- Holds four fin drives inside a dry hull, and keeps loose cable loops ahead of it away from their gears.
- Datum: the hull's rib face, aft positive. X points along the first fin's stock; everything for one drive repeats every 90°.
- Rib: bore 100 mm before anodising, which takes 0.02 mm off its radius. M3 threads at (53.5, -13), four in all. One 3 mm dowel at (18, -52) stands out 3.5 mm forward. Ahead of the rib the hull's bore is 123 mm at its narrowest.
- Each drive's front face lies at 4 mm. A tenon, 25 × 4 × 1.3 mm, is centred at (39, -9.5) and long in Y. M3 threads at (34, 0) and (34, -19.2).
- Before tightening, each drive must slide ±0.3 mm in Y, but not in X.
- Servo lead: 2.5 mm, at (-3.5, -19.2), with a plug 10 mm across its corners. Motor leads pass the centre with a 13 mm plug.
- Servo torque: 2.1 N m at most.
- 120 frames a year.

The drives must slide one way only while they are being set. So the rear face has four grooves, 25.6 mm long for the 25 mm tenon and 4.08 mm wide for its 4 mm. The screw holes are 3.8 mm, which gives the M3 screws 0.4 mm each way.

A disc of 6061-T6 suits this: turned from a sawn slice of bar, then milled with grooves, slot and holes in one set-up, so that all four drives share one reference.

The pilot centres the frame in the rib's bore. The dowel therefore needs only to stop rotation, and its slot is long in Y, nearly radial there, so it doesn't fight the pilot. A 118 mm rim takes the four fixing screws. Inside it the web is 4 mm thick and closed but for the screw holes and those for leads: 11 mm for each servo plug and 16 mm in the middle. Slit grommets then close the latter round the leads.

The part in OpenSCAD (millimetres):

```openscad
// Servo frame. Z points aft, and the hull's rib face lies at Z = 203, not at 0.

$fn = 96;
eps = 0.01;

CLEARANCE = 3.4;  // for M3
CLOSE = 0.01;
OXIDE = 0.02;
DOWEL_D = 3;
RIB_FACE = 203;
RIB_R = 50;
FIN_STATION = 225;
MODULE = 0.8;
TEETH = 24;
PITCH_R = MODULE * TEETH / 2;
SERVO_Y = 2 * PITCH_R;
BOOT_Z = -3.5;
BOX_FRONT = -18;
TENON = [25, 4];
TENON_H = 1.3;
TENON_AT = [9.5, 39];
FLOAT = 0.3;
TENON_PLAY = 0.08;  // across the groove, so that the drive always comes down on the frame's face
BOX_SCREWS = [for (y = [0, SERVO_Y]) [y, 34]];
FLOAT_HOLE = 3.8;

// a shut disc, which keeps the service loops from the gears
FRAME_FRONT = RIB_FACE - 3;
FRAME_BACK = FIN_STATION + BOX_FRONT;
FRAME_R = 59;
FRAME_DISH_R = 46;
FRAME_PILOT_R = RIB_R - CLOSE - OXIDE;
TENON_GROOVE = [TENON[0] + 2 * FLOAT, TENON[1] + TENON_PLAY];
TENON_DEPTH = TENON_H + 0.2;
FRAME_SCREW = [53.5, -13];
FRAME_DOWEL = [18, -52];
DOWEL_SLOT = [4, DOWEL_D + 2 * CLOSE];
PASSAGE_D = 16;
LEAD_HOLE_D = 11;
FRAME_OUT = [
    [FRAME_R, FRAME_FRONT],
    [FRAME_R, RIB_FACE],
    [FRAME_PILOT_R, RIB_FACE],
    [FRAME_PILOT_R, FRAME_BACK - 0.5],
    [FRAME_PILOT_R - 0.5, FRAME_BACK]
];
FRAME_IN = [
    [FRAME_DISH_R + 1, FRAME_FRONT],
    [FRAME_DISH_R, RIB_FACE],
    [PASSAGE_D / 2, RIB_FACE],
    [PASSAGE_D / 2, FRAME_BACK]
];

// The half section between two profiles.
module section(outside, inside) {
    polygon(concat(outside, [for (i = [len(inside) - 1 : -1 : 0]) inside[i]]));
}

// A slot along X, by its overall length and width.
module slot(size) {
    hull()
        for (s = [-1, 1])
            translate([s * (size[0] - size[1]) / 2, 0])
                circle(d = size[1]);
}

// A hole through the whole frame.
module through(d) {
    translate([0, 0, FRAME_FRONT - eps])
        cylinder(d = d, h = FRAME_BACK - FRAME_FRONT + 2 * eps);
}

module quarters() {
    for (k = [0 : 3])
        rotate(90 * k)
            children();
}

// Places on the frame, for [y, z] in the own axes of each of the four fin drives:
// at the first, z is the frame's X, and y its -Y.
module on_frame(spots) {
    quarters()
        for (p = spots)
            translate([p[1], -p[0], 0])
                rotate(90)
                    children();
}

difference() {
    rotate_extrude($fn = 288)
        section(FRAME_OUT, FRAME_IN);

    on_frame([TENON_AT])
        translate([0, 0, FRAME_BACK - TENON_DEPTH])
            linear_extrude(TENON_DEPTH + eps)
                slot(TENON_GROOVE);

    on_frame(BOX_SCREWS)
        through(FLOAT_HOLE);

    on_frame([[SERVO_Y, BOOT_Z]])
        through(LEAD_HOLE_D);

    quarters()
        translate(FRAME_SCREW)
            through(CLEARANCE);

    translate([FRAME_DOWEL[0], FRAME_DOWEL[1], FRAME_FRONT - eps])
        rotate(90)
            linear_extrude(RIB_FACE - FRAME_FRONT + 2 * eps)
                slot(DOWEL_SLOT);
}
```
